Design the moving half of a drone's arm hinge; 480 a year, outdoors. Datum: arm axis, level with the hinge pin; x outward, y toward the pin, z up.

The 8 mm pin stands at y 13 in two bronze bushes, 10 mm outside, 7.5 mm long, with flanges 15 x 1 mm. The fork's slot is 28.2 mm high and runs from x −13 to its end face at 12.5. A tongue of the fork reaches on to x 25, flat at y −12, and stops the opened arm.

A locking collar, 36 mm long, backs off that tongue by 14 mm. Its first 19 mm are bored 38.4 mm, the rest threaded M38 x 1.5; a ring of 1.5 mm rubber cord brakes it.

The arm is a 30 mm tube and folds up to 120° toward the pin. Two 4.4 mm wires and one of 3 mm run through. Full thrust gives 65 N m at the pin.

The part is a socket for the tube at one end and a hinge lug at the other, with wires through both. Most of it is round, so it is turned from 7075 bar, and the lug is then milled from the end.

The lug is 26 mm high. With two 1 mm flanges it fills 28 of the slot's 28.2 mm. The bushes' centres are 19.5 mm apart, so 65 N m puts 3.3 kN on each, or 64 MPa on the bronze. A flat at y −12 closes on the tongue.

The socket holds 60 mm of tube, with 0.1 mm all round for adhesive and two rivet holes as a second hold. Its wall is 2.9 mm. The rivet heads also stop the collar.

The M38 thread runs from x 29 to 59. In the relief before it, 35.75 mm across, the rubber ring is squeezed by 12% under the collar. A 13 mm way through the lug passes the wires and a liner. At 120° the wires bend by about 90° over the edge of the way's mouth on the pin's side, 10 mm short of the liner, and over the lug's corner 1.7 mm beside it, at x −8, y 8. Left sharp, that edge and that corner would chafe their insulation through as the arm folds, so the whole mouth and the corner are rounded to a radius of 1.5 mm. Threads and bond faces are masked when it is anodised.

CAD program (build123d, mm):

```python
"""Knuckle."""

import math
from build123d import *

GLUE = 0.1
PIN_Y = 13
FORK_END = 12.5
FLAT_Y = -12
LUG_R, LUG_H, LUG_END, LUG_HEEL, LUG_FLAT, LUG_SLANT, SHOULDER_X = 8, 26, 12, -8, 5, 30, 13
PILOT_D = 38.2
PILOT_END = 26
LOCK_D = 38
LOCK_THREAD = (29, 59)
SOCKET_D, SOCKET_END, SOCKET_FLOOR, WAY_D, WAY_END, THROAT_D, HOLLOW_D = 36, 98, 38, 13, 16, 20, 28
BRAKE_D = 35.75
SLEEVE_L = 36
SLEEVE_TRAVEL = 14
RIVET_X, RIVET_HOLE = FORK_END + SLEEVE_L + SLEEVE_TRAVEL + 2.3, 3.3  # the rivets' heads stop the sleeve
BUSH_D = 10
BUSH_SINK = 12
MOUTH_R = 1.5  # the wires bend over the way's mouth and the lug's corner beside it
TUBE_D = 30
MIN_Z = (Align.CENTER, Align.CENTER, Align.MIN)
CUT = Mode.SUBTRACT
ALONG_Y = Plane(origin=(0, 0, 0), x_dir=(0, 0, 1), z_dir=(0, 1, 0))  # places are (z, x)


def tan(a):
    return math.tan(math.radians(a))


def outline(points, plane=Plane.XY, r=0):
    with BuildSketch(plane) as sketch:
        Polygon(*points, align=None)
        if r:
            fillet(sketch.vertices(), r)
    return sketch.sketch


def prism(points, z0, z1, plane=Plane.XY, r=0, mode=Mode.ADD):
    extrude(outline(points, plane.offset(z0), r), z1 - z0, dir=plane.z_dir, mode=mode)


def corners(x0, x1, y0, y1):
    return [(x0, y0), (x1, y0), (x1, y1), (x0, y1)]


def block(x0, x1, y0, y1, z0, z1, r=0, mode=Mode.ADD):
    prism(corners(x0, x1, y0, y1), z0, z1, r=r, mode=mode)


def rod(d, z0, z1, places=((0, 0),), plane=Plane.XY, mode=Mode.ADD):
    with Locations(*[plane.location * Pos(x, y, min(z0, z1)) for x, y in places]):
        Cylinder(d / 2, abs(z1 - z0), align=MIN_Z, mode=mode)


def hole(d, z0, z1, places=((0, 0),), plane=Plane.XY):
    rod(d, z0, z1, places, plane, CUT)


def spun(profile, axis=Axis.Z, mode=Mode.ADD):
    """Revolves (radius, place along the axis) points."""
    revolve(outline(profile, ALONG_Y if axis == Axis.X else Plane.XZ), axis, mode=mode)


def knuckle_profile():
    """Radius and place of the turned outside, from the socket's mouth inward."""
    start, end = LOCK_THREAD
    return [(SOCKET_D / 2 - 0.5, SOCKET_END), (SOCKET_D / 2, SOCKET_END - 0.5), (SOCKET_D / 2, end + 1), (LOCK_D / 2, end), (LOCK_D / 2, start),
            (BRAKE_D / 2, start), (BRAKE_D / 2, PILOT_END), (PILOT_D / 2, PILOT_END), (PILOT_D / 2, LUG_END)]


def knuckle_bore():
    seat = TUBE_D / 2 + GLUE
    return [(seat + 0.5, SOCKET_END), (seat, SOCKET_END - 0.5), (seat, SOCKET_FLOOR), (HOLLOW_D / 2, SOCKET_FLOOR), (HOLLOW_D / 2, PILOT_END + 1),
            (THROAT_D / 2, PILOT_END + 1), (THROAT_D / 2, WAY_END), (WAY_D / 2, WAY_END)]


def lug_plan():
    """The lug without its slant."""
    with BuildSketch() as plan:
        with BuildLine():
            Polyline((0, PIN_Y + LUG_R), (SHOULDER_X, PIN_Y + LUG_R), (SHOULDER_X, LUG_HEEL), (-LUG_R, LUG_HEEL), (-LUG_R, PIN_Y))
            RadiusArc((-LUG_R, PIN_Y), (0, PIN_Y + LUG_R), LUG_R)
        make_face()
    return plan.sketch


with BuildPart() as knuckle:
    spun([*knuckle_profile(), (25, LUG_END), (25, -LUG_R), (WAY_D / 2, -LUG_R), *reversed(knuckle_bore())], Axis.X)
    # The slant is cut and the way's mouth in it rounded before the heel, which would leave too little room for the round
    split(bisect_by=Plane((-LUG_R, PIN_Y - LUG_FLAT, 0), z_dir=(-1, -tan(LUG_SLANT), 0)), keep=Keep.BOTTOM)
    fillet(knuckle.edges().filter_by(lambda e: e.center().X < 1 and e.center().length < 10), MOUTH_R)
    with BuildPart(mode=CUT):
        block(-LUG_R, SHOULDER_X, -30, 30, -30, 30)
        extrude(lug_plan(), LUG_H / 2, both=True, mode=CUT)
    fillet(knuckle.edges().filter_by(Axis.Z).filter_by(lambda e: abs(e.center().Y - PIN_Y + LUG_FLAT) < 0.01), MOUTH_R)  # the corner beside the mouth
    block(0, PILOT_END, -30, FLAT_Y, -30, 30, mode=CUT)
    with Locations(Pos(0, PIN_Y, LUG_H / 2), Pos(0, PIN_Y, -LUG_H / 2) * Rot(180, 0, 0)):
        CounterSinkHole(BUSH_D / 2, BUSH_SINK / 2, LUG_H, 90)
    hole(RIVET_HOLE, -SOCKET_D, SOCKET_D, [(RIVET_X, 0)])

result = knuckle.part
```
